- Holds the steel anchor of a leg prosthesis to the printed nylon socket above it. Three stand at 120°, 28 mm from the anchor's centre.
- Datum: top face of the anchor's arm, on which the nylon also lies.
- The arm is 5 mm thick with a 6.4 mm hole; an M6 × 16 screw comes up through it and is tightened to 7 Nm.
- The nylon is closed above, so the part has to come in from the side. It may be bedded in epoxy.
- The nylon's slot is open outward. It is 10.4 mm wide up to 8 mm above the datum, then 20.4 mm wide up to 10.9 mm, with a 6.4 mm hole for the screw's tip up to 12 mm.
- Load: 60 Nm tilts the anchor. Taken by one nut about the centre, that is a pull of 60 / 0.028 = 2.1 kN, at every step.
- Nylon creeps: keep the screw's preload off it, and the pressure of a step below 10 MPa.
- Sweat; no access once the socket is closed.
- 900 a year.

Nylon under a tightened screw creeps, and the screw works loose. So the nut has a barrel, 10 mm across and 8.2 mm high, that stands on the steel arm: the preload runs through steel only.

The nylon under the flange is 8 mm thick, and a print is easily 0.1 mm out. With a barrel of just 8 mm, nylon that much too thick would take 0.1 / 8 × 1,700 MPa × 215 mm² = 4.6 kN of the screw's preload of about 5.8 kN. So the barrel is 0.2 mm higher than the nylon, and even that print stays 0.1 mm clear of the flange. This also puts the flange midway in its slot, with 0.2 mm above it. Epoxy fills the 0.2 mm under the flange, and the screw is tightened while it is still wet.

A flange on top of the barrel holds the nylon down. It is 22 mm across and 2.5 mm thick, which leaves 289 mm² round the barrel. With the slot behind the barrel filled with epoxy, that gives 2,143 / 289 = 7.4 MPa. Without the epoxy, only 215 mm² of nylon would carry the load, at 10 MPa, so the bedding is needed.

Two flats, 20 mm apart, guide the nut as it slides in from the side and stop it from turning while the screw is tightened from below. The M6 thread runs through all 10.7 mm; the screw stands 11 mm above the arm and uses its full length.

The nut is made of stainless steel 316L. 303 turns easily, but its sulphur makes it pit in salt sweat, and this part can't be reached again. 316L turns more slowly, but the work is the same: the nut is turned, tapped and parted off from bar, and only the flats are milled. Thread locker on the screw also helps to keep the threads from seizing.

CAD program (build123d, mm):

```python
"""Anchor nut. Its M6 barrel stands on the anchor's arm and is 0.2 higher than the nylon under the flange, so the screw's preload passes through steel only. The flange is bedded in epoxy and lays the load of a step on the nylon at 7 MPa."""

from build123d import *

anchor_nut_d, anchor_nut_l, anchor_flange_d, anchor_flange_w, anchor_flange_t = 10, 8.2, 22, 20, 2.5
BASE = (Align.CENTER, Align.CENTER, Align.MIN)


def lathe(points, axis=Axis.Z):
    """A round body from its half section (radius, length)."""
    with BuildPart() as part:
        with BuildSketch(Plane.XZ if axis == Axis.Z else Plane.XY):
            with BuildLine():
                Polyline(*points, close=True)
            make_face()
        revolve(axis=axis)
    return part.part


def anchor_nut_section():
    r, flange, top = anchor_nut_d / 2, anchor_flange_d / 2, anchor_nut_l + anchor_flange_t
    return [(r, 0), (r, anchor_nut_l), (flange, anchor_nut_l), (flange, top)]


with BuildPart() as part:
    add(lathe([(0, 0), *anchor_nut_section(), (0, anchor_nut_l + anchor_flange_t)]))
    Box(2 * anchor_flange_d, anchor_flange_w, anchor_flange_d, align=BASE, mode=Mode.INTERSECT)
    Hole(3)

result = part.part
```
